This plate closes the underside of a floor marking robot's chassis. Sizes are x forward from the drive axle and y from the centreline.

- Two side plates stand on it, outer faces at y ±175, front ends at x 119. They have M5 threads at x -218, -122, -20 and 86, y ±170. It also runs under the rear plate, to x -228.
- A 54 mm print head hangs through at x 87, y 0, and two 10 mm legs at x 32, y ±42. All three drop in by hand from above.
- A skid hangs below on M4 screws from above, at x 54 and 87, y ±39. It may take 170 N rearward, 20 mm below the plate.
- On top: motor controller, M3 at x -83 and -27, y ±76; breakout, M3 at x -7, y 8 and 96; brake resistor, M4 at x -72.5 and -37.5, y 91.5 and 128.5, shedding up to 64 W.

Indoors, dry; 10 a year.

The plate ties the two sides together, holds the electrics and carries the resistor's heat away. Aluminium 6061 does all three. I make it 5 mm thick and laser-cut, 347 x 350 mm, with the screw holes drilled in a jig.

The head gets a 60 mm way, 3 mm clear all round. As a closed hole it would end at x 117 and leave a 2 mm rim at the front edge, so I run it out as an open slot. The legs get 20 mm holes, 5 mm clear all round, because a hand lowers them in without seeing them.

The side plates take 5.5 mm clearance holes and the skid 4.5 mm ones. The electrics screw into M3 and M4 threads in the plate itself, so no nuts hang below. A 170 N hit on the skid makes 3.4 N m, which over the 33 mm between its screw rows is about 100 N, small for M4.

CAD program (CadQuery, mm):

```python
"""Bottom plate."""

import cadquery as cq

clear = {3: 3.4, 4: 4.5, 5: 5.5, 6: 6.6}
sides = (-1, 1)  # right, left
plate_t, side_t, rear_t = 5, 10, 3
side_y = 175
edge_y = side_y - side_t / 2
box_rear = -225
notch_x = 119
bottom_screw_x = (-218, -122, -20, 86)
ribbon_slot = (-24, 52)
controller_at = (-55, 0)
controller_feet = [(a * 28, b * 76) for a in sides for b in sides]
brake_at = (-55, 110)
brake_feet = [(a * 17.5, b * 18.5) for a in sides for b in sides]
breakout_at = (-7, ribbon_slot[1])
breakout_feet = [(0, b * 44) for b in sides]
print_x = 87
print_d = 54
print_way_d = print_d + 6
legs = [(32, s * 42) for s in sides]
leg_way_d = 20
skid_screws = [(x, s * 39) for x in (54, print_x) for s in sides]


def moved(points, by):
    return [(x + by[0], y + by[1]) for x, y in points]


controller_screws, breakout_screws, brake_screws = moved(controller_feet, controller_at), moved(breakout_feet, breakout_at), moved(brake_feet, brake_at)

plate = (
    cq.Workplane("XY", origin=((box_rear - rear_t + notch_x) / 2, 0, 0))
    .box(notch_x - box_rear + rear_t, 2 * side_y, plate_t, centered=(True, True, False))
    .edges("|Z")
    .fillet(2)
    .faces(">Z")
    .workplane(origin=(print_x + 20, 0, 0))  # open to the front, for the print head
    .slot2D(40 + print_way_d, print_way_d)
    .cutThruAll()
)
for d, places in (
    (clear[5], [(x, s * edge_y) for x in bottom_screw_x for s in sides]), (clear[4], skid_screws), (leg_way_d, legs),
    (3, controller_screws + breakout_screws), (4, brake_screws),  # M3, M4
):
    plate = plate.faces(">Z").workplane(origin=(0, 0, 0)).pushPoints(places).hole(d)

result = plate
```
